- Job: sets the distance between a telescope's back plate and its detector tray, once, to the focus measured on a collimator.
- That distance differs from camera to camera: anywhere from 0.5 to 5.8 mm, nominally 3 mm.
- Optics: f/3.6 with 5 µm pixels, so the focus may be off by 18 µm at most.
- Datum: optical axis. The tray is 132 x 116 mm with 6 mm corner radii. Its M4 screws pass at (±60, ±52) into the back plate.
- Three screw heads, 7 mm across and 4 mm high, stand on the back plate at a radius of 35 mm. The light passes between them.
- Launch vibration, then vacuum; the focus must not creep.
- Yearly need: 18.

Since every camera needs its own thickness, the shim is made last and to measure. It is faced down from 6 mm plate of 6061-T6, which covers the whole range up to 5.8 mm, then cut out and ground. Grinding reaches the few micrometres that an 18 µm limit calls for. A stack of foils could also make up the height, but adds joints that can settle.

The outline follows the tray, 132 x 116 mm, so no part of the tray's rim overhangs. Four 4.5 mm holes let its screws through, with 3.75 mm of metal outside them.

The window is 80 mm across. The screw heads reach a radius of 38.5 mm, so they clear it by 1.5 mm, and a thin shim can drop over heads taller than itself. At the narrowest place 18 mm of rim remain.

The model, in OpenSCAD:

```openscad
// Focus shim.

$fn = 192;

CLEAR_M4 = 4.5;
FOCUS_SHIM = 3;
FOCUS_WINDOW = 80;
TRAY_L = 132;
TRAY_W = 116;
TRAY_R = 6;
TRAY_SCREWS = [for (x = [-60, 60], y = [-52, 52]) [x, y]];

eps = 0.01;

// Through holes in a plate that stands on z = 0.
module drill(spots, d, depth) {
    for (p = spots)
        translate([p[0], p[1], -eps])
            cylinder(d = d, h = depth + 2 * eps);
}

module tray_block(height) {
    difference() {
        linear_extrude(height)
            offset(r = TRAY_R)
                square([TRAY_L - 2 * TRAY_R, TRAY_W - 2 * TRAY_R], center = true);
        drill(TRAY_SCREWS, CLEAR_M4, height);
    }
}

difference() {
    tray_block(FOCUS_SHIM);
    drill([[0, 0]], FOCUS_WINDOW, FOCUS_SHIM);
}
```
